A vacuum vessel is sealed by squeezing its copper exhaust tube shut. The squeezed end is thin, and a knock could open it. This part guards it and must come off for inspection.

Measured outwards from the seat face round the tube:
- the tube's tip is 12 mm wide and stands 7.5 mm out;
- a flat terminal plate lies 12.5 mm out, and the cover must not touch it;
- the surrounding ring has a 57 mm bore, in which a socket spanner must fit.

Inwards from the seat, the opening is tapped M18 x 1 and is 4.5 mm deep, with the tube's flange at its bottom. The flange must not be pressed.

The vessel is an RF terminal, so the surface should conduct well. No load beyond handling. 2,000 are needed each year.

Hexagon brass bar, 22 mm across flats, gives the spanner faces without milling, and a lathe does the rest. Brass cuts cleanly, and 5 µm of silver helps the surface to conduct.

The cover stands 10 mm high, 2.5 mm short of the plate. A 14 mm bore leaves 1 mm on each side of the squeezed tip, and the 1.5 mm roof leaves 1 mm above it. The threaded end is 4 mm long in a 4.5 mm hole, so the cover seats on its face and stays 0.5 mm off the flange. A 1 mm relief next to the face lets the thread run out. The corners are turned down to 24 mm, and the outer edge is rounded by 1.2 mm.

CAD program (build123d, mm):

```python
"""Pinch cover. The seat face is at z = 0, and z points inwards: the thread is above it, the cap below."""

from build123d import *

RING_EDGE = 0.5
COVER_D = 24
COVER_AF = 22
COVER_H = 10
COVER_EDGE = 1.2
COVER_M, COVER_PITCH, COVER_SPIGOT, COVER_RELIEF_D, COVER_BORE, COVER_ROOF = 18, 1, 4, 16.6, 14, 1.5


def boss(d, z0, z1, mode=Mode.ADD):
    with Locations((0, 0, (z0 + z1) / 2)):
        Cylinder(d / 2, abs(z1 - z0), mode=mode)


def bore(d, z0, z1):
    boss(d, z0, z1, Mode.SUBTRACT)


def rims(builder, *places):
    """The circular edges at these (diameter, z)."""
    return [e for e in builder.edges().filter_by(GeomType.CIRCLE)
            if any(abs(2 * e.radius - d) + (e.arc_center - Vector(0, 0, z)).length < 1e-3 for d, z in places)]


with BuildPart() as cover:
    boss(COVER_D, -COVER_H, 0)
    boss(COVER_RELIEF_D, 0, COVER_PITCH)
    boss(COVER_M, COVER_PITCH, COVER_SPIGOT)
    bore(COVER_BORE, COVER_ROOF - COVER_H, COVER_SPIGOT)
    fillet(rims(cover, (COVER_D, -COVER_H)), COVER_EDGE)
    chamfer(rims(cover, (COVER_M, COVER_SPIGOT)), RING_EDGE)
    with BuildSketch():
        RegularPolygon(COVER_AF / 2, 6, major_radius=False)
    extrude(amount=COVER_H, both=True, mode=Mode.INTERSECT)

result = cover.part
```
